The camera head of a patrol robot stands on a roof of 2 mm sheet that can't carry it. Two supports under the roof, one each side of the head's axis, take it down to the deck. They also hold the electronics. Design one support; both are alike, 200 a year.

Datum: the deck's top face and the head's vertical axis; "out" is sideways from the axis.
- Roof's inner face: 290 up. Head bolts: M8 from above, 63.6 out, 63.6 fore and aft.
- Deck screws: three M5 from below, 70 out, 50 apart.
- Two electronic units on the outer side, up to 110 high and 1.4 kg, with M4 threads 150 x 70 apart, centred 67 and 187 up. Their backs lie 95 out. They give off heat.
- A circuit board under the head reaches 40 out.

Head: 10 kg, jolts of 3 g. Nobody can hold a nut once the roof is on.

A channel does all of it: a lower flange on the deck, an upper one under the roof, and a web whose back carries the units. It is laser-cut from 3 mm 5052 and folded twice. Left bare, the aluminium also spreads the units' heat into the deck.

The back stands 95 out and the flanges reach 48 inward, to 47, which clears the board by 7. The channel is 290 high to fill the space under the roof, and 196 long, so the units' screws at 150 keep a wide edge.

In a 3 g jolt each frame takes about 147 N, 30 mm inside the web's middle. That is 4.4 N m, and about 16 MPa across the web at a row of screw holes.

The flanges have holes for self-clinching nuts, three M5 below and two M8 above, so these screws are driven from outside, with no nut to hold. The web has eight plain 4.5 holes, through which the units are screwed from behind.

The part in CadQuery (millimetres):

```python
"""Inner frame. Carries the head on the deck, and the drivers or the computer on its back; x points out from the robot's middle, z up from the ground, with the deck's top at 278"""

import cadquery as cq

ROOF_Z = 568
DECK_Z = 275
DECK_T = 3
DECK_TOP = DECK_Z + DECK_T
FRAME_Y, FRAME_L, FRAME_T, FRAME_FLANGE, FRAME_FEET, FRAME_UNITS, UNIT_HOLES = 95, 196, 3, 48, [(x, 70) for x in (-50, 0, 50)], (345, 465), (150, 70)
FOOT_PCD = 180
CLEAR = {3: 3.4, 4: 4.5, 5: 5.5, 6: 6.6, 8: 9}
CLINCH = {4: (5.4, 7.9, 2), 5: (6.4, 8.7, 2), 6: (8.7, 11, 4), 8: (10.5, 12.7, 5.5)}  # shank, body, height

toe = FRAME_Y - FRAME_FLANGE
height = ROOF_Z - DECK_TOP

# Sheet folded to a channel, with an inner bend radius of its thickness
inside = (
    cq.Workplane("XY", origin=(toe, 0, DECK_TOP + FRAME_T))
    .box(FRAME_FLANGE - FRAME_T, FRAME_L, height - 2 * FRAME_T, centered=(False, True, False))
    .edges("|Y and >X")
    .fillet(FRAME_T)
)
part = (
    cq.Workplane("XY", origin=(toe, 0, DECK_TOP))
    .box(FRAME_FLANGE, FRAME_L, height, centered=(False, True, False))
    .edges("|Y and >X")
    .fillet(2 * FRAME_T)
    .cut(inside)
)

# Clinch holes in the lower and upper flanges
part = part.cut(
    cq.Workplane("XY", origin=(0, 0, DECK_TOP))
    .pushPoints([(y, -x) for x, y in FRAME_FEET])
    .circle(CLINCH[5][0] / 2)
    .extrude(FRAME_T)
)
part = part.cut(
    cq.Workplane("XY", origin=(0, 0, ROOF_Z))
    .polarArray(FOOT_PCD / 2, -45, 90, 2)
    .circle(CLINCH[8][0] / 2)
    .extrude(-FRAME_T)
)

# Unit holes in the web
for z in FRAME_UNITS:
    part = part.cut(
        cq.Workplane("YZ", origin=(FRAME_Y, 0, z))
        .rarray(*UNIT_HOLES, 2, 2)
        .circle(CLEAR[4] / 2)
        .extrude(-FRAME_T)
    )

result = part
```
